- Job: close the rear end of a squat rack's bar support and carry the cushion through which the support leans on its upright.
- Tube: 50 × 50 × 2 mm, cut square. The plate is welded to this end.
- Two steel plates lie on the tube's sides and run on rearwards past its end, with their inner faces 50 mm apart. The closure sits between them.
- Cushion: self-adhesive sheet, 40 mm wide and 44 mm high, which needs a flat face and full backing.
- Load: the upright pushes back through the cushion with up to 2.5 kN.
- The support is painted after welding, for use in damp rooms.
- 40,000 a year.

The space between the side plates fixes the limit: 50 mm. A plate 48 mm square drops in with 1 mm to spare on each side. It also covers half of the tube's 2 mm wall, which leaves a 1 mm step for the weld bead, while the flat face still backs the whole cushion.

The push decides the thickness. As a square plate resting on its edges, it sees about 0.287 × F / t² = 0.287 × 2,500 / 9 = 80 MPa at 3 mm. That is well inside S235's 235 MPa and leaves room for a push that gathers at the cushion's lower edge.

Corners of 3 mm radius suit the blanking die. The piece has no holes and both faces are the same, so it cannot be welded in the wrong way round. It is tumbled before welding.

The model, in CadQuery:

```python
"""Back plate."""

import cadquery as cq

SHEET = 3
ARM = 50
BACK = ARM - 2

result = (
    cq.Workplane("XY")
    .rect(BACK, BACK)
    .extrude(SHEET)
    .edges("|Z")
    .fillet(3)
)
```
